Rotary hydraulic actuators turn a subsea manipulator's wrist. Each needs an output shaft with one vane; two shafts a year. Measure along the shaft from the chamber's middle.

- Chamber: 70 mm bore, 36 mm long, closed by flat covers. Oil at up to 207 bar acts on either side of the vane, which swings 90° each way.
- A fixed barrier, 30 mm wide, seals against a 40 mm hub.
- Two bushes of 30 mm bore lie at 24 to 39 mm each side, with 30 mm shaft seals inboard of them. These are 40 mm outside and press on the hub's end faces too, so that no oil passes round the hub.
- A 5 mm round cord must seal the vane's tip and both ends. It needs about a sixth of squeeze.
- Output: two cheeks, 10 mm thick, with inner faces at ±61 mm. Each has a 22 mm square hole with 2.2 mm corners, and must sit without play. A cap closes each cheek's outer face.
- Peak torque: 275 N·m.

Torque leaves by both ends. Through one 22 mm square alone, 275 N·m would mean 275,000 / (0.208 × 22³) = 124 MPa of shear, about where 316 stainless yields. Shared by two it is 62 MPa. The squares are milled 0.02 mm oversize, and an M10 screw in each end draws its cheek home without play.

The vane is 14 mm thick. Oil pushes on 15 × 36 mm with 11 kN, which bends its root at about 70 MPa. Fillets of 8.5 mm join it to the hub. Its tip stands 0.15 mm off the bore, so the bushes carry the side load and the vane does not scrape. A groove round tip and ends is 6.5 mm wide, with its floor 4.2 mm from the mating face, which squeezes the cord by 16 %.

The journals are turned from 316 bar, and hub and vane are then milled from the disc left between them. One piece avoids a keyed vane. The ends stop 0.3 mm below the cheeks' outer faces, so the caps clamp the cheeks.

Squares milled straight from the 29.96 mm journals would leave each a sharp edge at 61 mm. That is 1.2 mm wider than the shaft seal's free lip of 28.75 mm, and can cut it as its cover slides on. The shaft's ends are therefore turned to 28.4 mm from 61 mm outward before the squares are milled, with a lead-in at 30° to the axis from there up to the journal, and a 0.5 mm chamfer at each tip. This also trims the squares' corners, which would otherwise be 29.1 mm across, and leaves their flats whole.

The part in CadQuery (millimetres):

```python
"""Wrist shaft."""

import math
import cadquery as cq

PITCH = {10: 1.5}
PIVOT = 30
VANE_BORE = 70
VANE_HUB = 40
VANE_BODY = 50
VANE_SPIGOT = 7
VANE_GAP = 0.15
SQUARE, SQUARE_CORNER, SQUARE_TIGHT = 22, 2.2, 0.02  # each end screw draws its square home
SQUARE_ROUND = 28.4  # across the squares' corners, which the shaft seal's free lip of 28.75 must pass
LEAD_IN_ANGLE = 30
CHEEK_IN = 61
CHEEK_T = 10


def core_size(d):
    return round((d - PITCH[d]) * 10 + 0.01) / 10


def tap(d, depth):
    """Blind tapped hole: the thread, and the core hole with its point below it."""
    core, floor = core_size(d) / 2, depth + math.ceil(2 * PITCH[d])
    return (
        cq.Workplane("XZ")
        .polyline([(0, 0), (0, -floor - 0.6 * core), (core, -floor), (core, -depth), (d / 2, -depth), (d / 2, 0)])
        .close()
        .revolve(360, (0, 0, 0), (0, 1, 0))
    )


SEAT_W, SEAT_H, SEAT_CORNER = 6.5, 4.2, 2.1  # the groove of a vane's or a barrier's cord: squeezed by 16 %, it fills 77 % at most
CHAMBER = VANE_BODY - 2 * VANE_SPIGOT
CHEEK_OUT = CHEEK_IN + CHEEK_T


def vane_end_seats(diameter, hub, length):
    seats = (
        cq.Sketch()
        .push([(0, -length / 2), (0, length / 2)])
        .rect(SEAT_W, 2 * SEAT_H)
        .reset()
        .vertices()
        .fillet(SEAT_CORNER)
    )
    return cq.Workplane("XZ", origin=(0, -hub / 2, 0)).placeSketch(seats).extrude((diameter - hub) / 2)


def vane_body(diameter, hub, length):
    """Hub and vane, which points to -y and has the seat of its seal in the tip"""
    root = -math.sqrt((hub / 2) ** 2 - 7**2)
    return (
        cq.Workplane("XY")
        .circle(hub / 2)
        .extrude(length / 2, both=True)
        .union(cq.Workplane("XY").box(14, diameter / 2, length).translate((0, -diameter / 4, 0)))
        .edges("|Z")
        .edges(cq.selectors.BoxSelector((-8, root - 1, -1), (8, root + 1, 1)))
        .fillet(8.5)
        .intersect(cq.Workplane("XY").circle(diameter / 2 - VANE_GAP).extrude(length, both=True))
        .cut(cq.Workplane("XY").box(SEAT_W, 2 * SEAT_H, 2 * length).translate((0, -diameter / 2, 0)))
    )


def square_end(size, corner, diameter, length):
    """The waste around a shaft's end that is milled to a square with round corners."""
    square = cq.Workplane("XY").rect(size, size).extrude(-length).edges("|Z").fillet(corner)
    return cq.Workplane("XY").circle(diameter).extrude(-length).cut(square)


VANE_END = CHEEK_OUT - 0.3
VANE_LEAD = CHEEK_IN - (PIVOT / 2 - 0.02 - SQUARE_ROUND / 2) / math.tan(math.radians(LEAD_IN_ANGLE))  # where the seal's lead-in meets the journal
VANE_SHAFT = [
    (0, -VANE_END),
    (SQUARE_ROUND / 2 - 0.5, -VANE_END),
    (SQUARE_ROUND / 2, 0.5 - VANE_END),
    (SQUARE_ROUND / 2, -CHEEK_IN),
    (PIVOT / 2 - 0.02, -VANE_LEAD),
    (PIVOT / 2 - 0.02, VANE_LEAD),
    (SQUARE_ROUND / 2, CHEEK_IN),
    (SQUARE_ROUND / 2, VANE_END - 0.5),
    (SQUARE_ROUND / 2 - 0.5, VANE_END),
    (0, VANE_END),
]

shaft = (
    cq.Workplane("XZ")
    .polyline(VANE_SHAFT)
    .close()
    .revolve(360, (0, 0, 0), (0, 1, 0))
    .union(vane_body(VANE_BORE, VANE_HUB, CHAMBER - 0.1))
    .cut(vane_end_seats(VANE_BORE, VANE_HUB, CHAMBER))
)
for waste in (
    square_end(SQUARE + SQUARE_TIGHT, SQUARE_CORNER + 0.3, PIVOT, VANE_END - CHEEK_IN),
    tap(10, 20),
):
    waste = waste.translate((0, 0, VANE_END))
    shaft = shaft.cut(waste).cut(waste.mirror("XY"))

result = shaft
```
